This is one half of the dust cover on a robot arm's shoulder link; the other half meets it at the plane z = 0, with 1.5 mm foam tape squeezed to 1 mm between them. The link's bending axis is y, and x runs to the torso. A drive on the y axis has a 147 mm flange from y = -3 to 8, and its motor and wiring reach to y = 125. The next link turns below y = 0, with a barrel of 82 mm radius round the y axis. Its arm, at first as wide as that barrel, swings 110 degrees each way from -x, and from 90 mm out it rises past y = 0; the cover must clear it too. Between the two links a rubber dust guard on the flange, 161 mm across, lies from y = -1.25 to 1.25. At x = 150 the cover's end must run on a flat rubber ring, 130 to 147.5 mm across, centred on x; a fixed sleeve, 148 mm inside, stands round that end from x = 141 on. The link's frame offers M3 threads, facing z, at (6, 16) and (18, 51), both 73.5 mm high, and at (121, 16), 46 mm high. A 2.9 mm tapping screw joins the halves at (-68, 120). No load but knocks; six a year, outdoors.

The form has to change from a barrel round the drive to a circle on the rubber ring, with bosses and screw wells inside. For six a year that is a job for resin printing, with paint against sunlight.

The wall is 3 mm. The barrel has an 82 mm radius and runs from y = 1.5 to 150, which leaves 22 mm over the wiring for cables to bend. Its inner face has a 151 mm opening, 2 mm clear of the flange all round. Toward the torso it narrows to 140 mm, so the whole wall end lies on the rubber ring.

Three 11 mm bosses stand on the frame's threads. Each has 3 mm under the screw head and a 6.5 mm well to the outside, so a straight driver reaches it. A post for the tapping screw ends at z = 0 and meets its partner there, while the rim stops at 0.5 mm; that sets the tape's squeeze.

The model, in build123d:

```python
"""Shoulder cover A."""

import functools
import math
from build123d import *

class Sizes:
    """Named sizes that belong together."""

    def __init__(self, **sizes):
        vars(self).update(sizes)


CLEAR = {3: 3.4, 4: 4.5, 5: 5.5, 6: 6.6, 8: 9, 10: 11, 12: 13.5, 16: 16.5}
HEAD = {3: 5.5, 4: 7, 5: 8.5, 6: 10, 8: 13, 10: 16}
COUNTERBORE = {3: 6.5, 4: 7.5, 5: 9.5, 6: 11, 8: 14}
LARGE = Sizes(name="Large", frame=32, od=147, ft=11, pcd=132, body=115, depth=32.5, outz=25, bore=36, shaft=44, outd=97, opcd=72, bolt=5, flange_l=20, out_l=25,
              stator=85, stack=23, winding=5.5, gap_d=63, rotor_bore=51, rim=2.2, tie_pcd=100, tie_m=4, tie_l=55, brake_d=80, brake_h=15, brake_flange=4, disc=42, lead_r=34,
              mount_y=8, mount_t=16, hub_t=16, ratio=120, gear_nm=(281, 459), rated=178, peak=350, motor_nm=2.4, brake_nm=4, grams=(3260, 900, 200, 464, 191, 420))
MEDIUM = Sizes(name="Medium", frame=25, od=115, ft=9, pcd=102, body=90, depth=27.5, outz=21, bore=29, shaft=35, outd=76, opcd=57, bolt=4, flange_l=16, out_l=20,
               stator=70, stack=18, winding=5, gap_d=51, rotor_bore=40, rim=2, tie_pcd=80, tie_m=4, tie_l=50, brake_d=66, brake_h=13, brake_flange=3, disc=42, lead_r=28,
               mount_y=6, mount_t=13, hub_t=14, ratio=120, gear_nm=(140, 217), rated=97, peak=185, motor_nm=1.25, brake_nm=2.4, grams=(1528, 420, 100, 273, 112, 260))
SMALL = Sizes(name="Small", frame=17, od=84, ft=7, pcd=74, body=64, depth=20, outz=20, bore=19, shaft=24, outd=54, opcd=40, bolt=3, flange_l=12, out_l=16,
              stator=50, stack=20, winding=4, gap_d=35, rotor_bore=26, rim=1.6, tie_pcd=57, tie_m=3, tie_l=60, brake_d=63, brake_h=12, brake_flange=12, disc=36, lead_r=22,
              mount_y=5, mount_t=8.5, hub_t=11, ratio=120, gear_nm=(51, 70), rated=45, peak=70, motor_nm=0.58, brake_nm=0.8, grams=(596, 200, 44, 152, 66, 170))
BEARING = Sizes(bore=20, d=32, w=7, lip=1.5)
BOARD_GAP = 10
for module in (LARGE, MEDIUM, SMALL):
    module.stack_top = -module.depth - module.winding - 1.5
    module.floor = module.stack_top - module.stack - module.winding - 2
    module.back = module.floor - BEARING.w - BEARING.lip
    module.brake_back = module.back - module.brake_h
    module.board = module.brake_back - BOARD_GAP
SEAM_TAPE = 1.5
SHOULDER_L = 150
COVER_WALL = 3
COVER_SEAM = 0.5
BOSS = 11
SHOULDER_ROWS = ((0, 1.5, 150, 82, 4, 24), (20, 1.5, 150, 82, 4, 24), (82, 1.5, 124, 79, 48, 52), (108, -12, 100, 75, 55, 54), (136, -64, 74, 70, 68, 67), (150, -70, 70.5, 70, 69, 69))
SHOULDER = Sizes(name="Shoulder", rows=SHOULDER_ROWS, bend=LARGE, roll=LARGE, face=SHOULDER_L, half=46, hollow=35, top=58, corner=30)
SEAM_SCREWS = {"Shoulder": [(-68, 120)], "Upper arm": [(65, 115), (106, 76)], "Elbow": [(-60.5, 28)], "Forearm": [(-60.5, 76), (56, 88), (84, 62)],
               "Wrist": [(75, 77)], "Hand": [(103, 50)]}
SEAM_POST = Sizes(d=8.4, well=6, head=(3.5, 3.2), thread=(9, 2.3))  # floor and hole in the half that takes the head, and in the other
CHEEK_X = 10
END_L = 30
CRADLE_WALL = 6
BARREL_CAP = Sizes(rim=5, deep=12, flange=2.5, groove=(6.5, 9.5), play=0.25)  # over the screws of each bending output
UP = (Align.CENTER, Align.CENTER, Align.MIN)
CUT = Mode.SUBTRACT


def cos(angle):
    return math.cos(math.radians(angle))


def boss(d, z0, z1, mode=Mode.ADD):
    with Locations((0, 0, min(z0, z1))):
        Cylinder(d / 2, abs(z1 - z0), align=UP, mode=mode)


def bore(d, z0, z1):
    boss(d, z0, z1, CUT)


def block(x0, x1, y0, y1, z0, z1, mode=Mode.ADD):
    with Locations(((x0 + x1) / 2, (y0 + y1) / 2, (z0 + z1) / 2)):
        Box(abs(x1 - x0), abs(y1 - y0), abs(z1 - z0), mode=mode)


def seam_faces(half, level):
    """The rim of a shell or cover, moved to the underside of its tape."""
    return [Pos(0, 0, -level - SEAM_TAPE / 2) * face for face in half.faces().filter_by(Plane.XY) if abs(face.center().Z - level) < 0.01]


def across_y(y):
    """Sketch plane across a link's bending axis: its x is the link's x."""
    return Plane((0, y, 0), (1, 0, 0), (0, 1, 0))


def carrier_sizes(link):
    m = link.bend
    return Sizes(low=m.mount_y, high=m.mount_y + m.mount_t, back=link.face - link.roll.hub_t, root=link.face - END_L)


def cradle_sizes(link):
    m, floor = link.bend, link.seat - link.room
    low = m.outz - m.mount_y
    return Sizes(low=low, high=low + m.hub_t, floor=floor, wall=floor - CRADLE_WALL, ring=link.seat - link.ring, heads=(m.opcd + HEAD[m.bolt]) / 2 + 1)


def cover_screws(link):
    """x, y and height of the bracket's edge at each cover screw."""
    if hasattr(link, "face"):
        c = carrier_sizes(link)
        y = (c.low + c.high) / 2
        return [(6, y, link.bend.od / 2), (CHEEK_X + 8, link.top - 7, link.bend.od / 2), (c.back - 13, y, link.half)]
    c = cradle_sizes(link)
    y = (c.low + c.high) / 2
    return [(6, y, link.half), (c.wall - 16, y, link.half), (link.seat - 14, 0, link.roll.od / 2)]


def row_at(rows, x):
    """The row at x, on curves that pass through the given rows and never overshoot them."""
    rates = [[(v - u) / (b[0] - a[0]) for u, v in zip(a, b)] for a, b in zip(rows, rows[1:])]
    slopes = [rates[0], *([2 * p * q / (p + q) if p * q > 0 else 0 for p, q in zip(a, b)] for a, b in zip(rates, rates[1:])), [1, 0, 0, 0, 0, 0]]
    k = max(i for i in range(len(rows) - 1) if i == 0 or rows[i][0] <= x)
    h = rows[k + 1][0] - rows[k][0]
    t = (x - rows[k][0]) / h
    return [(1 + 2 * t) * (1 - t) ** 2 * a + t * (1 - t) ** 2 * h * p + t * t * (3 - 2 * t) * b + t * t * (t - 1) * h * q for a, b, p, q in zip(rows[k], rows[k + 1], slopes[k], slopes[k + 1])]


def arch(rows, x, wall):
    """Half the outline at x, wall inside the skin: up the inner face, over the top, down the outer face."""
    _, y0, y1, h, inner, outer = row_at(rows, x)
    before, after = row_at(rows, max(x - 4, 0)), row_at(rows, min(x + 4, rows[-1][0]))
    w0, w1 = (wall * math.hypot(1, (after[i] - before[i]) / 8) if x else wall for i in (1, 2))
    gap = min(0, y1 - y0 - inner - outer - 1.5) / 2
    y0, y1, h, inner, outer = y0 + w0, y1 - w1, h - wall, inner + gap - w0, outer + gap - w1
    inner, outer, k = min(inner, h - 0.5), min(outer, h - 0.5), 1 - cos(45)
    p = [Vector(x, y, z) for y, z in ((y0, 0), (y0, h - inner), (y0 + k * inner, h - k * inner), (y0 + inner, h), (y1 - outer, h), (y1 - k * outer, h - k * outer), (y1, h - outer), (y1, 0))]
    return [Edge.make_line(*p[:2]), Edge.make_three_point_arc(*p[1:4]), Edge.make_line(*p[3:5]), Edge.make_three_point_arc(*p[4:7]), Edge.make_line(*p[6:])]


def cover_section(rows, x, skin, wall=None):
    """The section from skin to wall deep; without wall, all that lies inside skin."""
    outside = arch(rows, x, skin)
    if wall is None:
        return Face(Wire([*outside, Edge.make_line(outside[-1] @ 1, outside[0] @ 0)]))
    inside = arch(rows, x, wall)
    return Face(Wire([*outside, Edge.make_line(outside[-1] @ 1, inside[-1] @ 1), *inside[::-1], Edge.make_line(inside[0] @ 0, outside[0] @ 0)]))


def cover_sections(rows, *depths):
    count = round(rows[-1][0] / 12)
    return [cover_section(rows, rows[-1][0] * k / count, *depths) for k in range(count + 1)]


def barrel_end(link):
    """On the outer end of a cradle's barrel, looking out."""
    return across_y(link.rows[0][2]).location


@functools.cache
def cover_core(link):
    """All that lies inside the middle of the wall: bosses and posts end on it."""
    with BuildPart() as core:
        loft(cover_sections(link.rows, COVER_WALL / 2))
        revolve(cover_section(link.rows, 0, COVER_WALL / 2), Axis.Y, -90)
    return core.part


@functools.cache
def cover_half(link):
    rows, screws, cap = link.rows, cover_screws(link), BARREL_CAP
    opening = 0 if hasattr(link, "face") else 2 * cradle_sizes(link).heads
    with BuildPart() as bosses:
        add(cover_core(link))
        with BuildPart(mode=Mode.INTERSECT):
            with Locations(*screws):
                boss(BOSS, 0, 60)
            if opening:
                with Locations(barrel_end(link)):
                    boss(opening + 2 * cap.rim, 0, -cap.deep)
    with BuildPart() as cover:
        loft(cover_sections(rows, 0, COVER_WALL))
        revolve(cover_section(rows, 0, 0, COVER_WALL), Axis.Y, -90)  # the barrel's round back
        add(bosses.part)
        with Locations(*screws):
            bore(CLEAR[3], 0, 3)
            bore(COUNTERBORE[3], 3, 70)
        with Locations(across_y(0).location):
            bore(link.bend.od + 4, 0, rows[0][1] + COVER_WALL + 2)  # round the reducer's flange
        if opening:
            with Locations(barrel_end(link)):
                bore(opening, 1, -cap.deep)
                bore(opening + 2 * cap.flange, -cap.groove[0], -cap.groove[1])
        block(-100, 300, -100, 200, -1, COVER_SEAM, CUT)
    return cover.part


def posted_half(link, floor, hole):
    spots = SEAM_SCREWS[link.name]
    with BuildPart() as seam_posts:
        add(cover_core(link))
        with BuildPart(mode=Mode.INTERSECT), Locations(*spots):
            boss(SEAM_POST.d, 0, link.rows[0][3])
        add(Pos(0, 0, COVER_SEAM - SEAM_TAPE / 2) * make_cover_tape(link), mode=CUT)
    with BuildPart() as cover:
        add(cover_half(link))
        add(seam_posts.part)
        with Locations(*spots):
            bore(hole, 0, floor)
            bore(SEAM_POST.well, floor, link.rows[0][3] + 1)
    return cover.part


def make_cover_tape(link):
    """Its lengths lie on the rim of one half, and the other half squeezes them."""
    rim = seam_faces(cover_half(link), COVER_SEAM)
    with BuildPart() as tape:
        extrude(rim, amount=SEAM_TAPE, dir=(0, 0, 1))
    return tape.part


link = SHOULDER

result = posted_half(link, *SEAM_POST.head)
```
